This piece seats a motor controller on the round arm of a drone. The arm is a 55 mm tube with a 2 mm wall and a 25 mm port in its aft side. The origin is on the tube's axis at the port's centre; x runs along the tube, y across it, z aft.

The controller's case is 174.2 × 94.2 mm at its rim, with 9 mm corners. Its four bosses stand on the plane z = 34, at x = ±75 and y = ±36. A soft gasket round its edge, 4 mm wide, is squeezed to 1 mm against you. M5 screws come through from a cover on the other side of the tube, whose bosses end at z = 0 and whose rim is 176 × 96 mm with 10 mm corners.

Two 9 mm power leads and a 3 mm signal lead pass from the port into the case. They mustn't chafe on the tube's edge. The controller weighs about 1 kg and sees 1.5 g and constant vibration; it may neither slide nor turn. Spray and rain all round. 80,000 a year.

A flat, sealed seat on a round tube calls for a deep shape with little load in it, so I mould it in PA6-GF30. It is a box open toward the tube, with a 2.4 mm roof and walls. The roof is the gasket's flat seat at z = 34.

The end walls and two cross ribs at x = ±62 are cut to the tube. Their bore is 54.92 mm, so at the drawn size the screws squeeze them onto it. That is only 0.08 mm, and a moulded bore of this width varies by about 0.2 mm, so with the screws alone a wide one would leave the saddle loose. I therefore bed these four edges on the tube in neutral-cure silicone, which fills what a wide bore leaves. Four bosses run from the seat to z = 0 and meet those of the cover, so the screws' clamp doesn't crush the walls. But the case's bosses press on only 33 mm² round each hole: an M5's usual 5 kN would make about 150 MPa there, more than damp PA6-GF30 bears. So the screws are tightened to only 1 N·m above the drag of their locking patch, which gives about 1 kN and 30 MPa. The four together still clamp with about 4 kN, against the 15 N of a 1 kg controller at 1.5 g.

Friction alone shouldn't hold it against vibration. A hollow plug, 24.8 mm across at the tube's wall, goes through the port and ends 3.5 mm inside the tube's wall at the crown, but only 0.2 mm past the port's inner edge at the sides, where the tube curves away. It keys the saddle against sliding and turning, and its 21 mm bore leads the cables past the cut edge. Bosses, ribs and plug taper slightly so that the piece leaves the mould.

The gasket alone wouldn't keep rain out of the case: the four screw holes lie inside it, and the plug leaves a gap of 0.1 mm all round in the port, so water would creep in by both. The same silicone seals them. A 3 mm bead goes round the outside of the plug, at its end, before the saddle goes on: the port's edge wipes it up into a collar that closes the gap. A thin one goes round each screw hole on the seat before the case goes on, and is laid afresh whenever the case has been off.

The part in FreeCAD (millimetres):

```python
"""Controller saddle."""

import math
import FreeCAD as App
import Part
from FreeCAD import Vector

DRAFT = 1.5
TUBE_D = 55
TUBE_PORT = 25
CONTROLLER_L = 176
CONTROLLER_H = 96
CONTROLLER_R = 10
CONTROLLER_SCREW = (75, 36)
SADDLE_Y = 34
X = Vector(1, 0, 0)
Z = Vector(0, 0, 1)


def tan(degrees):
    return math.tan(math.radians(degrees))


def corners(x, y):
    return [(x, y), (-x, y), (-x, -y), (x, -y)]


def outline(height, inset=0):
    """The controller's rounded outline at a height, moved in by inset."""
    r = CONTROLLER_R - inset
    arcs = []
    for k, (x, y) in enumerate(corners(CONTROLLER_L / 2 - CONTROLLER_R, CONTROLLER_H / 2 - CONTROLLER_R)):
        angles = [math.radians(90 * k + a) for a in (0, 45, 90)]
        arcs.append([Vector(x + r * math.cos(a), y + r * math.sin(a), height) for a in angles])
    edges = []
    for here, there in zip(arcs, arcs[1:] + arcs[:1]):
        edges.append(Part.Arc(*here).toShape())
        edges.append(Part.LineSegment(here[-1], there[0]).toShape())
    return Part.Wire(edges)


def pad(start, end, draft=DRAFT, inset=0):
    """Extrudes the controller's outline from start to end, narrowing by the draft."""
    return Part.makeLoft([outline(start, inset), outline(end, inset + abs(end - start) * tan(draft))], True, True)


def rib(x0, x1, y0, y1, start, end, draft=DRAFT):
    """A drafted rectangular solid."""
    wires = []
    for h in (start, end):
        i = abs(h - start) * tan(draft)
        points = [(x0 + i, y0 + i), (x1 - i, y0 + i), (x1 - i, y1 - i), (x0 + i, y1 - i), (x0 + i, y0 + i)]
        wires.append(Part.makePolygon([Vector(x, y, h) for x, y in points]))
    return Part.makeLoft(wires, True, True)


def peg(at, along, d, length, draft=DRAFT):
    """A round boss or core pin, d across at its foot."""
    if draft:
        return Part.makeCone(d / 2, d / 2 - length * tan(draft), length, Vector(*at), along)
    return Part.makeCylinder(d / 2, length, Vector(*at), along)


CONTROLLER_SCREWS = corners(*CONTROLLER_SCREW)


def tube_room():
    return peg((-120, 0, 0), X, TUBE_D - 0.08, 240, 0)


saddle = pad(0.5, SADDLE_Y)
saddle = saddle.cut(pad(0.5, SADDLE_Y - 2.4, inset=2.4))
saddle = saddle.multiFuse(
    [peg((x, y, SADDLE_Y - 1), -Z, 10.6, SADDLE_Y - 1, 0.6) for x, y in CONTROLLER_SCREWS]
    + [rib(x - 1.3, x + 1.3, -46.5, 46.5, SADDLE_Y - 1, 0.5, 0.6) for x in (-62, 62)]
).removeSplitter()
saddle = saddle.cut(tube_room())  # these edges are bedded on the tube in silicone
# keys it to the tube, and guards the cables; silicone closes its gap in the port
saddle = saddle.fuse(peg((0, 0, SADDLE_Y - 1), -Z, TUBE_PORT - 0.1, 11, 0.6)).removeSplitter()
saddle = saddle.cut(
    [peg((0, 0, SADDLE_Y + 1), -Z, TUBE_PORT - 3.6, 14, 0.6)]
    + [peg((x, y, SADDLE_Y), -Z, 6.2, SADDLE_Y + 1, 0.6) for x, y in CONTROLLER_SCREWS]
)

result = saddle.removeSplitter()
Part.show(result)
```
